Two light shafts at the end of a toy's gear train can share one design. One turns at up to 325 rpm with about 1 N mm; the other rocks to and fro as the brake.

Positions from the middle between the bearing plates:
- Plates: inner faces at ±8.0, 0.6 mm thick, with holes of 1.3 mm.
- First shaft: a brass pinion 3.0 long, from 4.6 to 7.6, and a star wheel 1.0 thick, from -4.6 to -5.6.
- Second shaft: a steel pallet 1.5 thick, from -4.6 to -6.1.
- All three have plain bores of 1.55 mm and must not turn or shift on the shaft.

Friction must be low, since little torque arrives here. Assemblers must not be able to fit the shaft the wrong way round. Total: 32,000 a year.

Making both ends alike removes the question of which way round the shaft goes, and lets one part do both jobs.

The middle is 2.0 mm wire between -4.6 and 4.6. Its two shoulders are the stops: pinion, star wheel or pallet is pressed on until it meets one, so its place needs no gauge. The seats are 1.6 mm and knurled, 0.05 mm over the bores, and hold without glue or a key. They run on to 7.8, past the longest piece, so the seat's own end sets the play against the plate.

Pivots are 1.2 mm, with 0.1 mm of play. A small radius keeps the friction torque low. They end 0.5 mm outside the plates, with a lead-in for finding the holes.

Diameters only fall toward the ends, so cold heading reduces them from C10C wire in four open passes at each end. The step to 1.6 mm takes off 36% of the section and the step to 1.2 mm 44%; an open die manages about 30% at once, so each step is shared between two passes. The shafts are tumbled and oiled.

The model, in CadQuery:

```python
"""Spindle. Alike at both ends. The pinion is pressed against one shoulder, the star wheel or the pallet against the other."""

import cadquery as cq

PLATE_X = 8
END_PLAY = 0.2
SHOULDER_X = PLATE_X - END_PLAY
CAM_WHEEL_T = 0.8
PINION_L = 3
SPINDLE_D, SPINDLE_SEAT_D, PIVOT_D, PIVOT_L, LEAD_IN = 2, 1.6, 1.2, 1.3, 0.2
CAM_PINION_X = 2.7
CAM_WHEEL_X = CAM_PINION_X + PINION_L
SPINDLE_SEAT_X = CAM_WHEEL_X + (CAM_WHEEL_T - PINION_L) / 2
HUB_X = SHOULDER_X + PIVOT_L

middle = cq.Workplane("XY").cylinder(2 * SPINDLE_SEAT_X, SPINDLE_D / 2)
seats = cq.Workplane("XY").cylinder(2 * SHOULDER_X, SPINDLE_SEAT_D / 2)
pivots = cq.Workplane("XY").cylinder(2 * HUB_X, PIVOT_D / 2).edges("%CIRCLE").chamfer(LEAD_IN)

result = middle.union(seats).union(pivots)
```
